Freezer shelves hang on slotted rails. This clip holds a shelf's rear edge, and staff must be able to move it by hand, without tools.

Datum: the rail's front face and the lower edge of the slot used. Slots are 8 wide × 6 mm high at a pitch of 12.5 mm, in 1 mm sheet with 4 mm free behind it. The shelf's rear member is a round 8 mm wire, parallel to the rail's face, with its axis 8 mm in front of it. Its underside must lie 1.5 mm above the datum edge, level with the front supports.

Each clip carries 76 N, its share of 300 N spread over the shelf and of the shelf's own 17 N. The shelf must not slide off forwards when boxes are dragged out, yet must come free when lifted 8 mm. The air is at -30 °C, with frost, melt water and wiping with ethanol. There are twelve in a freezer, so 36,000 a year.

At 36,000 a year a blanking and folding tool pays, so the clip is one piece of 1.2 mm strip. Stainless 304 stands melt water and needs no coating that the shelf could scrape off.

The strip forms a ledge on a sloping strut. A hook drops 3 mm behind the slot's lower edge, and the strut's foot stands in the slot below. Both tongues are 7.4 mm wide for the 8 mm slots. The ledge's underside stays 0.3 mm above the slot's edge: the foot stands on the lower edge of its own slot, and the hook's bend, with an inside radius of 1.2 mm, already touches the rear corner of the upper slot's edge.

The ledge reaches 26 mm out and is 25 mm wide. At its front the middle 14 mm folds down into the strut, while a lip on each side folds up 5 mm. That is higher than the wire's axis, so the lips stop the shelf after about 13 mm of slide, and a lift of 6 mm clears them. The slits beside the strut are 1.8 mm wide, one and a half thicknesses, for a sturdy punch.

The part in OpenSCAD (millimetres):

```openscad
// Rear shelf clip. Two lips beside the strut keep the shelf from sliding forward.

$fn = 96;

SHEET = 1;
RAIL_H = 5;
SLOT_PITCH = 12.5;
CLIP_T = 1.2;
CLIP_W = 14;
REAR_CLIP_W = 25;
CLIP_REACH = 26;
CLIP_NOSE = 5.6;
CLIP_TONGUE = 7.4;
CLIP_SEAT = -1.5;  // the slot's lower edge lies at CLIP_SEAT under the ledge
CLIP_HOOK = 3;
CLIP_LIP = 5;

root = CLIP_REACH - 8;
eps = 0.01;

function unit(v) = v / norm(v);

// The unit normal to the left of the way from a to b.
function left(a, b) = let (d = unit(b - a)) [-d.y, d.x];

// The arc that rounds corner p, between its neighbours a and b.
function bend(a, p, b, r) =
    let (
        u = unit(a - p),
        v = unit(b - p),
        half = acos(u * v) / 2,
        centre = p + unit(u + v) * r / sin(half),
        from = p + u * r / tan(half) - centre,
        start = atan2(from.y, from.x),
        sweep = sign(cross(p - a, b - p)) * (180 - 2 * half),
        steps = ceil($fn * abs(sweep) / 360)
    )
    [for (i = [0 : steps]) let (w = start + sweep * i / steps) centre + r * [cos(w), sin(w)]];

// A line with its inner corners rounded; r[k] is the radius at corner k.
function rounded(line, r) = [
    line[0],
    for (k = [1 : len(line) - 2]) each bend(line[k - 1], line[k], line[k + 1], r[k]),
    line[len(line) - 1]
];

// Extrudes a section, drawn in y and z, along x.
module run(start, end) {
    translate([start, 0, 0])
        rotate([90, 0, 90])
            linear_extrude(end - start)
                children();
}

// The section of a bent sheet, whose metal lies left of the line (right, if t < 0). The inside radius is the sheet's thickness.
module fold(t, line) {
    last = len(line) - 1;
    n = [for (k = [0 : last - 1]) left(line[k], line[k + 1])];
    far = [for (k = [0 : last])
        let (a = n[max(k - 1, 0)], b = n[min(k, last - 1)])
        line[k] + (a + b) * t / (1 + a * b)];
    outside = [for (k = [0 : last]) k > 0 && k < last && cross(n[k - 1], n[k]) * t > 0];
    near_side = rounded(line, [for (o = outside) abs(t) * (o ? 2 : 1)]);
    far_side = rounded(far, [for (o = outside) abs(t) * (o ? 1 : 2)]);
    polygon(concat(near_side, [for (k = [len(far_side) - 1 : -1 : 0]) far_side[k]]));
}

// A ledge on a strut: its hook drops into one slot, and its foot stands in the next. The ledge is y = 0, the rail's face z = 0.
module clip_strip() {
    back = -SHEET - 0.4 - CLIP_T;
    foot = CLIP_SEAT - SLOT_PITCH;
    difference() {
        run(-CLIP_W / 2, CLIP_W / 2)
            fold(CLIP_T, [
                [CLIP_SEAT - CLIP_HOOK, back],
                [0, back],
                [0, CLIP_REACH],
                [-CLIP_NOSE, CLIP_REACH],
                [foot, 3],
                [foot, -3]
            ]);
        for (s = [0, 1])  // shoulders beside both tongues
            mirror([s, 0, 0])
                run(CLIP_TONGUE / 2, CLIP_W)
                    polygon([
                        [1, 1],
                        [foot / 2, 1],
                        [foot / 2, 0],
                        [foot - 1, 0],
                        [foot - 1, -RAIL_H],
                        [1, -RAIL_H]
                    ]);
    }
}

module clip() {
    clip_strip();
    translate([-REAR_CLIP_W / 2, -CLIP_T, 1])
        cube([REAR_CLIP_W, CLIP_T, root - 1]);
    for (s = [0, 1])
        mirror([s, 0, 0])
            run(CLIP_W / 2 + 1.8, REAR_CLIP_W / 2)
                fold(-CLIP_T, [
                    [-CLIP_T, root - eps],
                    [-CLIP_T, CLIP_REACH],
                    [CLIP_LIP, CLIP_REACH]
                ]);
}

clip();
```
